This is the body of a fibre-optic plug, and it carries every other piece. Distances run from its tip.

- Port: opening 9.7 x 5.0 mm; key 2.5 x 0.7 mm. Arms under 3 mm wide catch behind 9.54 mm at 8 mm, on an 8.44 mm neck reaching to 9.8 mm.
- Ferrule: 6.4 x 2.5 mm; flange 7 x 3 mm, front face at 5 mm, sprung forward. Centred at rest; 0.15 mm float each way once pushed back.
- Rear insert: spigot 7.44 x 3.44 mm at 18.9 mm, 7.52 x 3.52 mm at 23 mm. Two hooks, 2.7 mm wide and 8.4 mm across, pull back with 63 N on faces at 12.2 mm, undercut 12 degrees.
- Sliding sleeve: bore 9.74 x 5.4 mm, front edge at 7.4 mm. Its 1.2 mm lugs stop at 10.6 mm; 1.25 mm springs lie behind them, 4.92 mm off the axis.
- V-0, 60 °C; 400,000 a year.

The hooks pull on this piece all its life at up to 60 °C, so it is glass-filled V-0 PBT, injection moulded with a core from each end and side slides.

The nose is 9.54 x 4.94 mm, a sliding fit in the port. Tracks 3 mm high on its narrow sides form the ramp, catch and neck. Inside, a 6.8 x 2.8 mm mouth opens through a 45-degree funnel to a 7.3 x 3.3 mm cavity. The flange centres itself in the funnel and has its 0.15 mm float once it leaves it. The cavity widens 0.5 degrees a side to the rear, which releases the core and matches the spigot.

Behind the neck the body is 5.2 mm high, to guide the sleeve. Channels of 1.4 mm take the lugs and springs; their front ends stop the lugs. They leave only 0.4 mm of side wall at the rear. The hooks' windows have rear faces leaning 12 degrees, so a pull draws the hooks in.

CAD program (FreeCAD, mm):

```python
"""Housing."""

from math import radians, sqrt, tan

import FreeCAD as App
import Part
from FreeCAD import Vector

DRAFT = 0.5
PLAY = 0.1
BEVEL = 0.3
FERRULE_L = 8
FLANGE_H = 3
FLANGE_L = 2
FERRULE_AT = -1
FLOAT = 1.3
FERRULE_END = FERRULE_AT + FERRULE_L
SHOULDER_AT = FERRULE_END - FLANGE_L
KEEPER_L = 1.8
CUP_L = 0.6
NOSE_H, NOSE_CORNER, KEY_W, KEY_H, KEY_BEVEL = 4.94, 0.8, 2.5, 0.7, 0.15
NECK_W, RIDGE_W, TRACK_H = 8.44, 9.54, 3
RAMP_AT, RAMP_L, CATCH_AT, NECK_END = 5.5, 1.2, 8, 9.8
BODY_H, HOUSING_L = 5.2, 23
MOUTH_W, MOUTH_H, CAVITY_W, CAVITY_H = 6.8, 2.8, 7.3, 3.3  # the mated ferrule floats 0.15 each way
THROAT_AT = SHOULDER_AT - (FLANGE_H - MOUTH_H) / 2
SLEEVE_AT = 7.4
LUG_AT = 10.6
ARM_AT = FERRULE_END + KEEPER_L + CUP_L + FLOAT
HOOK_L = 1.5
UNDERCUT = 12
SIDE_BORE = 1.4
SIDE_X = (NECK_W + SIDE_BORE) / 2
EPS = 0.001


def rectangle(w, h, z):
    """A centred rectangle at height z."""
    x, y = w / 2, h / 2
    return Part.makePolygon([
        Vector(-x, -y, z), Vector(x, -y, z), Vector(x, y, z), Vector(-x, y, z), Vector(-x, -y, z),
    ])


def rounded_rectangle(w, h, r, z):
    """A centred rectangle with round corners at height z."""
    x, y = w / 2, h / 2
    k = r * (1 - sqrt(0.5))
    outline = [
        Part.LineSegment(Vector(r - x, -y, z), Vector(x - r, -y, z)),
        Part.Arc(Vector(x - r, -y, z), Vector(x - k, k - y, z), Vector(x, r - y, z)),
        Part.LineSegment(Vector(x, r - y, z), Vector(x, y - r, z)),
        Part.Arc(Vector(x, y - r, z), Vector(x - k, y - k, z), Vector(x - r, y, z)),
        Part.LineSegment(Vector(x - r, y, z), Vector(r - x, y, z)),
        Part.Arc(Vector(r - x, y, z), Vector(k - x, y - k, z), Vector(-x, y - r, z)),
        Part.LineSegment(Vector(-x, y - r, z), Vector(-x, r - y, z)),
        Part.Arc(Vector(-x, r - y, z), Vector(k - x, k - y, z), Vector(r - x, -y, z)),
    ]
    return Part.Wire([curve.toShape() for curve in outline])


def body(h, z):
    """The housing's section, which is no wider than the catch ridges."""
    return Part.Face(rounded_rectangle(RIDGE_W, h, NOSE_CORNER, z))


def key(start, end, lead):
    """The key, from the axis up, with bevelled edges and a lead-in."""
    top = NOSE_H / 2 + KEY_H
    block = Part.makeBox(KEY_W, top, end - start, Vector(-KEY_W / 2, 0, start))
    front = [e for e in block.Edges
             if e.CenterOfMass.y > top - EPS and e.CenterOfMass.z < start + EPS]
    block = block.makeChamfer(lead, front)
    sides = [e for e in block.Edges
             if e.CenterOfMass.y > top - EPS and abs(e.CenterOfMass.x) > EPS]
    return block.makeChamfer(KEY_BEVEL, sides)


def hook_face(x):
    """A point of the undercut face on which a hook bears in its window; a pull draws the hook further in."""
    return x, ARM_AT + HOOK_L + (x - CAVITY_W / 2) * tan(radians(UNDERCUT))


def side_cutter(points):
    """An outline in x and z, as thick as the tracks are high."""
    outline = [Vector(x, -TRACK_H / 2, z) for x, z in points + points[:1]]
    return Part.Face(Part.makePolygon(outline)).extrude(Vector(0, TRACK_H, 0))


def cavity(start, end, corner):
    """A length of the housing's drafted cavity."""
    grown = 2 * (start - THROAT_AT) * tan(radians(DRAFT))
    spread = (end - start) * tan(radians(DRAFT))
    w, h = CAVITY_W + grown, CAVITY_H + grown
    front = rounded_rectangle(w, h, corner, start)
    rear = rounded_rectangle(w + 2 * spread, h + 2 * spread, corner + spread, end)
    return Part.makeLoft([front, rear], True, True)


def housing_room():
    """Inside the housing: the cavity, a funnel that leads the ferrule in and centres its flange, and the mouth in which it floats."""
    throat = rectangle(MOUTH_W, MOUTH_H, THROAT_AT)
    funnel = Part.makeLoft([
        throat,
        rectangle(MOUTH_W + 2 * HOUSING_L, MOUTH_H + 2 * HOUSING_L, THROAT_AT + HOUSING_L),
    ], True, True)
    spread = THROAT_AT * tan(radians(DRAFT))
    mouth = Part.makeLoft([
        rectangle(MOUTH_W + 2 * spread, MOUTH_H + 2 * spread, 0),
        throat,
    ], True, True)
    return funnel.common(cavity(THROAT_AT, HOUSING_L, PLAY)).fuse(mouth)


neck, ridge = NECK_W / 2, RIDGE_W / 2
slope = (ridge - neck) / 2

nose = body(NOSE_H, 0).extrude(Vector(0, 0, NECK_END))
nose = nose.makeChamfer(BEVEL, [e for e in nose.Edges if e.CenterOfMass.z < EPS])
housing = nose.fuse(key(0, SLEEVE_AT - PLAY, BEVEL))

# The body guides the sleeve, which goes on from the rear
housing = housing.fuse(body(BODY_H, NECK_END).extrude(Vector(0, 0, HOUSING_L - NECK_END)))
housing = housing.removeSplitter()

# Tracks for the port's latch arms: a ramp, the catch ridge, and the neck into which they drop
track = side_cutter([
    (RIDGE_W, 0), (RIDGE_W, NECK_END), (neck, NECK_END), (neck, CATCH_AT + slope),
    (ridge, CATCH_AT - slope), (ridge, RAMP_AT + RAMP_L), (neck, RAMP_AT), (neck, 0),
])
# Windows for the spring push's hooks; their front walls stop the sleeve's lugs
window = side_cutter([
    (neck - 1, LUG_AT), (RIDGE_W, LUG_AT), hook_face(RIDGE_W), hook_face(neck - 1),
])
# Channels for the lugs and the sleeve springs
channel = Part.makeCylinder(SIDE_BORE / 2, HOUSING_L - LUG_AT, Vector(SIDE_X, 0, LUG_AT))

for cutter in (track, window, channel):
    housing = housing.cut(cutter).cut(cutter.mirror(Vector(0, 0, 0), Vector(1, 0, 0)))

housing = housing.cut(housing_room())

result = housing.removeSplitter()
Part.show(result)
```
